A robot carries labels into a mould on round cores and charges them to 18 kV. We need the inner body that insulates the charged sleeve from the earthed tool plate and brings vacuum to it.

- Datum: the tool plate's face, z outward. A 6 mm metal pad covers the plate, and a film of flange sealant shuts both its faces.
- Two M5 screws come through the pad at x = ±29 mm and reach z = 16 mm.
- The sleeve is 72 mm outside at its lower end, z = 34 mm. Its 56 mm bore ends on a floor at z = 100 mm.
- A charging plug of 12 mm diameter rises on the axis to z = 84 mm. An M4 screw from the tip enters it.
- Vacuum arrives at (18, 7) for the tip and at (0, 21) for the sleeve's side ports, which lie at z = 52 to 98 mm. The two must stay separate.
- Side load: 30 N at the tip.
- 360 a year.

The body must insulate, hold threads and be cheap to machine in hundreds, so it is turned from acetal bar and then drilled.

The 72 mm base runs from z = 6 to 34 mm. It gives 28 mm of surface between the sleeve and the earthed pad, or 0.64 kV for each millimetre at 18 kV. The M5 holes end at about z = 20 mm, which leaves 13.6 mm of solid acetal below the sleeve.

A 55.9 mm seat, 8 mm long, centres the sleeve. Above it the body narrows to 54.5 mm. The 0.75 mm gap all round carries air to every side port, so no port needs its own drilling.

Two 10 mm galleries keep the supplies apart as far as the body's end face. One runs right through to the tip. The other stops at z = 56 mm and opens into the gap by a 4 mm cross hole at z = 52 mm. The 12 mm bore for the plug goes 2 mm deeper than the plug, so the plug never bottoms.

Sealant keeps the supplies apart under the sleeve's floor. The body above its shoulder and the sleeve's bore are both 66 mm long, so only one of the two faces is sure to touch: left dry, an error of 0.1 mm opens a slit of 3 mm² round the tip gallery's mouth, or lets outside air in at the shoulder. So the end face and the shoulder each get a film of neutral-cure silicone sealant, kept out of the gallery, when the sleeve is fitted. It cures with moisture from the air, so the core rests for a day before vacuum is put on it. The sleeve is acetal too, and an anaerobic flange sealant would not cure between two plastic faces.

CAD program (build123d, mm):

```python
"""Dummy core. The insulating body under the sleeve."""

from build123d import *

SIDES = (-1, 1)
PITCH = {3: 0.5, 4: 0.7, 5: 0.8, 6: 1, 8: 1.25, 10: 1.5, 12: 1.75, 24: 3}  # ISO metric coarse
CLEAR = {3: 3.4, 4: 4.5, 5: 5.5, 6: 6.6, 8: 9, 10: 11, 12: 13.5, 24: 26}  # ISO 273 medium
CORE_PAD_T = 6
CORE_D = 72
CORE_L = 112
CORE_BOLTS = 58
SLEEVE_Z, SLEEVE_BORE, SLEEVE_SEAT, SLEEVE_FLOOR, SLEEVE_GAP = 34, 56, 8, 12, 0.75  # the gap under the sleeve feeds its ports
FLANK_ZS = (52, 74, 98)
GALLERY_D, GALLERY_PORT, TIP_GALLERY, FLANK_GALLERY = 10, 4, (18, 7), (0, 21)  # the tip and the side ports have a vacuum each
PLUG_D = 12
PLUG_L = 84
X, Y, Z = Vector(1, 0, 0), Vector(0, 1, 0), Vector(0, 0, 1)
CUT = Mode.SUBTRACT


def at(x=0, y=0, z=0, up=Z, along=None):
    """A place whose z points along up; on an upright face its y points to the ceiling."""
    if along is None:
        along = X if abs(up.Z) > 0.5 else Z.cross(up)
    return Location(Plane((x, y, z), x_dir=along, z_dir=up))


def grid(dx, dy, x=0, y=0):
    """The corners of a rectangle about (x, y); two points if a side is 0."""
    return sorted({(x + i * dx / 2, y + j * dy / 2) for i in SIDES for j in SIDES})


def disc(d, z0, z1, points=((0, 0),), face=Location(), mode=Mode.ADD):
    with Locations(*[face * Pos(x, y, (z0 + z1) / 2) for x, y in points]):
        Cylinder(d / 2, abs(z1 - z0), mode=mode)


def turned(profile, mode=Mode.ADD):
    """Revolves a run of (diameter, z), closed along the axis."""
    with BuildSketch(Plane.XZ, mode=Mode.PRIVATE) as half:
        Polygon((0, profile[0][1]), *[(d / 2, z) for d, z in profile], (0, profile[-1][1]), align=None)
    revolve(half.sketch, Axis.Z, mode=mode)


def holes(d, points, depth, face=Location()):
    """Holes from a face into the body; on the default face they rise from z = 0, the tool plate's face."""
    disc(d, 0, depth, points, face, CUT)


def tapped(m, points, depth, face=Location()):
    """Blind threads, drilled three pitches deeper."""
    holes(m, points, depth, face)
    holes(round(m - PITCH[m], 1), points, depth + 3 * PITCH[m], face)


CORE_END, CORE_WAIST = CORE_L - SLEEVE_FLOOR, SLEEVE_BORE - 2 * SLEEVE_GAP
CORE_PROFILE = [(CORE_D, CORE_PAD_T), (CORE_D, SLEEVE_Z), (SLEEVE_BORE - 0.1, SLEEVE_Z), (SLEEVE_BORE - 0.1, SLEEVE_Z + SLEEVE_SEAT), (CORE_WAIST, SLEEVE_Z + SLEEVE_SEAT + 2), (CORE_WAIST, CORE_END)]

with BuildPart() as core:
    turned(CORE_PROFILE)  # silicone sealant on shoulder and end face shuts them against the sleeve
    holes(PLUG_D, [(0, 0)], PLUG_L + 2)
    holes(CLEAR[4], [(0, 0)], CORE_END)
    holes(GALLERY_D, [TIP_GALLERY], CORE_END)
    holes(GALLERY_D, [FLANK_GALLERY], FLANK_ZS[0] + GALLERY_PORT)
    disc(GALLERY_PORT, FLANK_GALLERY[1], CORE_D / 2, [(0, FLANK_ZS[0])], at(up=Y), CUT)
    tapped(5, grid(CORE_BOLTS, 0), 12, at(z=CORE_PAD_T))

result = core.part
```
